Job: the fixed ring of a crossed roller bearing in a robot joint, holding 258 Nm of tilt. Heights start at its rear face, z = 0; angles start midway between two housing bolts.

The inner ring is whole, 84.5 mm outside, and the 36 rollers must go in with it in place. They are 6 x 5.8 mm, lean 45 degrees by turns, and circle at 85 mm, z = 12.1. A 94 x 5 mm lip seal closes the rear.

The front, z = 18.5, bears a gear's 110 mm rim. Inside 88 mm that gear is a thin wall that flexes. A flange's skirt, 110 mm in bore, centres the ring over its front 3 mm with 0.006 mm of play.

On a 102 mm circle come twelve M4 through bolts from 15 degrees, four M3 screws from 60 degrees, reaching to z = 0.4, and a 3 mm dowel at 270, held tight 10.2 mm deep. Grease stays inside. Make 2,000 a year.

With a whole inner ring, the rollers need a way in. Splitting this ring would put a joint all round the raceway, so I keep it whole and drill one radial filling hole at 0 degrees. It is 9 mm inside, enough for a leaning roller, about 7.9 mm across its chamfered corners. It widens to 10 mm over a cone that stops a plug, which a dowel from the front locks. The nearest bolt holes are about 6 mm away.

The ring is 100Cr6, turned from tube and drilled, with its raceway induction hardened. Raceway and 109.994 mm pilot are ground in one holding, with the plug pinned in.

The M3 threads fill only the rear 7 mm, below the hardened zone; above them the holes are 3.4 mm. The 85.5 mm bore opens to 88 at the front to clear the flexing wall. A face groove, 90 to 93 mm across, takes an O-ring.

The part in build123d (millimetres):

```python
"""Outer ring. Its rear face, z = 0 in the brief, lies at z = 23.5 here; the filling hole is on +x."""

from math import cos, radians, sin, sqrt, tan
from build123d import *

REAR_FACE = 6
RING_REAR, RING_FRONT = 23.5, 42
RIM_FRONT = 45.3
EDGE, FINE_EDGE, ROOT = 0.5, 0.3, 0.4
PILOT_PLAY = 0.006
BODY_D = 110
BOLT_HOLE = 4.5  # ISO 273 for M4
FRONT_CIRCLE, FRONT_BOLTS = 102, 12
RIM_BORE = 88
SEAL_WIDTH = 5
ROLLER_CIRCLE, ROLLER_Z = 85, REAR_FACE + 29.6
ROLLER_D = 6
OUTER_BORE = 85.5
VEE = ROLLER_D / sqrt(2)  # from the rollers' middle to the point of each groove
UNDERCUT_WIDTH, UNDERCUT_DEPTH = 0.5, 0.2  # the grinding wheel's run-out
SEAL_LAND_D = 84
MAIN_SEAL_D = 94
PLUG_D = 10
PLUG_ANGLE = 240
PLUG_NOSE_D = 9
PLUG_SEAT = 49.8
PLUG_CONE = 30
PLUG_DOWEL_CIRCLE = 103
GROOVE_WIDTH = 1.5
GROOVE_DEPTH = 0.8
FRONT_O_RING = 90
SCREW = 3
SCREWS = 4
SCREW_HOLE = 3.4
FRONT_SCREW_ANGLE = 30
FRONT_THREAD_L = 7
DOWEL_D = 3
DOWEL_L = 16
DOWEL_DRILL, DOWEL_PROUD = 2.8, 2.5  # the drill below each dowel, and how far the front dowel reaches into the flange
FRONT_DOWEL_ANGLE, FRONT_DOWEL_Z = 150, RIM_FRONT + DOWEL_PROUD - DOWEL_L
PLUG_DOWEL_Z = RING_FRONT - 0.1 - DOWEL_L
OUTER_RING_SECTION = [
    (MAIN_SEAL_D / 2, RING_REAR, "C", EDGE),
    ((BODY_D - PILOT_PLAY) / 2, RING_REAR, "C", EDGE),
    ((BODY_D - PILOT_PLAY) / 2, RING_FRONT, "C", EDGE),
    (OUTER_BORE / 2, RING_FRONT, "C", (RIM_BORE - OUTER_BORE) / 2),  # clears the diaphragm as it flexes
    (OUTER_BORE / 2, RING_REAR + SEAL_WIDTH, "C", FINE_EDGE),
    (MAIN_SEAL_D / 2, RING_REAR + SEAL_WIDTH, "R", ROOT),
]


def polar(r, angle):
    return r * cos(radians(angle)), r * sin(radians(angle))


def spaced(count, first=0):
    return [first + 360 * k / count for k in range(count)]


FRONT_BOLT_ANGLES = spaced(FRONT_BOLTS, 180 / FRONT_BOLTS)
FRONT_SCREW_ANGLES = spaced(SCREWS, FRONT_SCREW_ANGLE)


def on_circle(d, angles, z, from_rear=False):
    """Places for holes on a circle, entered from the front or from the rear."""
    return [Pos(*polar(d / 2, a), z) * Rot(180 * from_rear, 0, 0) for a in angles]


def half_section(corners):
    """The sketch of a half section, in the XZ plane."""
    with BuildSketch() as sketch:
        with BuildLine():
            Polyline([c[:2] for c in corners], close=True)
        make_face()
        for r, z, kind, size in (c for c in corners if len(c) == 4):
            corner = sketch.vertices().sort_by_distance((r, z, 0))[0]
            chamfer(corner, size) if kind == "C" else fillet(corner, size)
    return Plane.XZ * sketch.sketch


def annulus(inside, outside, z=0):
    with BuildSketch() as sketch:
        Circle(outside / 2)
        Circle(inside / 2, mode=Mode.SUBTRACT)
    return Pos(0, 0, z) * sketch.sketch


def led_in(d):
    """The radii of a countersunk hole, and its angle."""
    return {"radius": d / 2, "counter_sink_radius": d / 2 + FINE_EDGE, "counter_sink_angle": 90}


def raceway(side, back=0, undercut=UNDERCUT_WIDTH):
    """The 90 degree groove and its undercut: side is 1 in the outer ring and -1 in the inner one; back sets the flanks back."""
    middle, half, point = ROLLER_CIRCLE / 2, undercut / 2, VEE + back * sqrt(2)
    flank = [(middle, point), (middle + side * (point - half), half), (middle + side * (VEE + UNDERCUT_DEPTH), half)]
    return [(r, ROLLER_Z - z) for r, z in flank] + [(r, ROLLER_Z + z) for r, z in reversed(flank)]


RING_SCREW_ANGLES = [a - PLUG_ANGLE for a in FRONT_SCREW_ANGLES]
RING_DOWELS = [(FRONT_CIRCLE, FRONT_DOWEL_ANGLE - PLUG_ANGLE, RING_FRONT - FRONT_DOWEL_Z), (PLUG_DOWEL_CIRCLE, 0, RING_FRONT - PLUG_DOWEL_Z)]  # circle, angle, depth
ALONG_PLUG, PLUG_AXIS = Plane.YZ * Pos(0, ROLLER_Z) * Rot(0, 0, 90), Axis((0, 0, ROLLER_Z), (1, 0, 0))
PLUG_SLOPE = tan(radians(PLUG_CONE))
PLUG_NOSE_END = PLUG_SEAT - (PLUG_D - PLUG_NOSE_D) / 2 / PLUG_SLOPE
FILLING_HOLE = [(PLUG_NOSE_D / 2, SEAL_LAND_D / 2), (PLUG_NOSE_D / 2, PLUG_NOSE_END), (PLUG_D / 2, PLUG_SEAT), (PLUG_D / 2, BODY_D / 2 - FINE_EDGE / PLUG_SLOPE),
                (PLUG_D / 2 + FINE_EDGE, BODY_D / 2)]

with BuildPart() as ring:
    revolve(half_section(OUTER_RING_SECTION), Axis.Z)
    revolve(half_section(raceway(1)), Axis.Z, mode=Mode.SUBTRACT)
    extrude(annulus(FRONT_O_RING, FRONT_O_RING + 2 * GROOVE_WIDTH, RING_FRONT), -GROOVE_DEPTH, mode=Mode.SUBTRACT)
    with Locations(on_circle(FRONT_CIRCLE, FRONT_BOLT_ANGLES, RING_FRONT)):
        Hole(BOLT_HOLE / 2)
    # The screws' threads lie behind the hardened zone
    with Locations(on_circle(FRONT_CIRCLE, RING_SCREW_ANGLES, RING_FRONT)):
        CounterBoreHole(SCREW / 2, SCREW_HOLE / 2, RING_FRONT - RING_REAR - FRONT_THREAD_L)
    # Each dowel stands on a shoulder, and can be driven out from the rear
    for circle, angle, depth in RING_DOWELS:
        with Locations(on_circle(circle, [angle], RING_FRONT)):
            Hole(DOWEL_DRILL / 2)
            CounterSinkHole(**led_in(DOWEL_D), depth=depth)
    revolve(ALONG_PLUG * half_section([(0, FILLING_HOLE[0][1]), *FILLING_HOLE, (0, FILLING_HOLE[-1][1])]), PLUG_AXIS, mode=Mode.SUBTRACT)

result = ring.part
```
